Link a servo's output gear to the position sensor below it, on the same axis. Heights are from the sensor's mounting face.

- Sensor shaft: 2 mm with a flat 0.5 mm deep, ending at 5.1 mm. A fixed collar round it ends at 1.5 mm.
- Output gear: a slot 4.6 x 1.6 mm in its underside, from 9.6 to 11.5 mm high, with its middle 0.3 mm off the axis.
- Seen from above, the shaft's flat must face 45 degrees clockwise from the side to which the slot is offset.
- Between them lies a fixed 4.1 mm hole, up to 9.4 mm high.
- It swings through 126 degrees and turns only the sensor, but any play becomes a position error.
- The gear is lowered on blind, so wrong assembly must be impossible.
- Near grease and a warm motor; 3,000 a year.

Play is the enemy here, not torque, so both ends grip with crush ribs. Acetal suits them: it gives a little, slides well and withstands grease. Moulding forms the ribs, socket and tang in one shot.

The body tapers by 0.5 degrees from 3.7 mm, for release from the mould, and clears the 4.1 mm hole by 0.2 mm a side or more. The socket is turned 45 degrees to the tang. It has 0.05 mm of room round the shaft except at four ribs. It is 3.8 mm deep while the shaft enters 3.5 mm, so a hard push lands on the sensor's collar and not on its shaft.

The tang is 2.6 × 1.5 mm, and its ribs measure 1.7 mm across in the 1.6 mm slot. It sits 0.3 mm off the axis like the slot, so the gear drops on one way only. The tip is bevelled and ends 0.4 mm short of the slot's end, which leaves room for the gate mark.

The model, in CadQuery:

```python
"""Sensor coupling. Its underside is at z = 0, 1.6 mm above the mounting face of the sensor, a potentiometer.

OUTPUT_Z, BOSS_Z and COUPLING_Z are heights from the servo's underside, which lies 21.5 mm below that face.
"""

import cadquery as cq

RIB_PRESS = 0.1  # over the crush ribs of a moulding
LEAD_IN = 0.3
TRAVEL = 126
OUTPUT_ANGLE = 108  # of the output gear in the servo, at the end of the travel
SENSOR_ANGLE = TRAVEL / 2  # of the potentiometer's shaft from its electrical centre, at the same end of the travel
OUTPUT_Z = 28.4
SLOT_W = 1.6
SLOT_Y = 0.3  # slot and tang lie off the axis, so that they fit one way round only
BEARING_W = 2.5
BOSS_Z = OUTPUT_Z + BEARING_W
POT_SHAFT_D = 2
POT_FLAT = 0.5
COUPLING_D, COUPLING_Z, TANG_L, TANG_H, COUPLING_DRAFT = 3.7, 23.1, 2.6, 1.7, 0.5
COUPLING_L = BOSS_Z - COUPLING_Z
SOCKET_DEPTH, SOCKET_MOUTH_D = 3.8, 2.5  # deeper than the shaft, so that a push lands on the potentiometer's body
RIB_R, RIB_GAP, TANG_RIB_PITCH, SOCKET_RIB_PITCH = 0.3, 0.05, 1.8, 1


def socket_outline():
    """Clear of the potentiometer's flatted shaft but for four crush ribs."""
    r, rib = POT_SHAFT_D / 2, RIB_R - RIB_PRESS / 2
    return (
        flatted(POT_SHAFT_D + 2 * RIB_GAP, POT_FLAT)
        .push([(side * SOCKET_RIB_PITCH / 2, r - POT_FLAT + rib) for side in (1, -1)])
        .circle(RIB_R, mode="s")
        .reset()
        .parray(r + rib, 210, 120, 2)
        .circle(RIB_R, mode="s")
        .reset()
    )


def socket():
    """The coupling's hollow, turned so that mid travel is the potentiometer's electrical centre, with a funnel that leads the shaft onto the ribs."""
    return (
        cq.Workplane("XY")
        .placeSketch(socket_outline())
        .extrude(SOCKET_DEPTH)
        .rotate((0, 0, 0), (0, 0, 1), SENSOR_ANGLE - OUTPUT_ANGLE)
        .union(cq.Workplane(obj=cq.Solid.makeCone(SOCKET_MOUTH_D / 2, 0, SOCKET_MOUTH_D / 2)))
    )


def flatted(d, flat):
    return cq.Sketch().circle(d / 2).push([(0, d / 2)]).rect(d, 2 * flat, mode="s").reset()


tang_rib = (
    cq.Workplane("XZ")
    .polyline([(0, 0), (RIB_R, 0), (RIB_R, TANG_H - 2 * LEAD_IN), (RIB_R / 3, TANG_H - LEAD_IN), (0, TANG_H - LEAD_IN)])
    .close()
    .revolve(360, (0, 0), (0, 1))
)

# four crush ribs take the play out of the tang
tang = (
    cq.Workplane("XY", origin=(0, SLOT_Y, COUPLING_L))
    .box(TANG_L, SLOT_W - 2 * RIB_GAP, TANG_H, centered=(True, True, False))
    .edges(">Z and |X")
    .chamfer(LEAD_IN)
    .rarray(TANG_RIB_PITCH, SLOT_W + RIB_PRESS - 2 * RIB_R, 2, 2)
    .eachpoint(lambda loc: tang_rib.val().moved(loc), True, combine=True)
)

result = (
    cq.Workplane("XY")
    .circle(COUPLING_D / 2)
    .extrude(COUPLING_L, taper=COUPLING_DRAFT)
    .union(tang)
    .cut(socket())
)
```
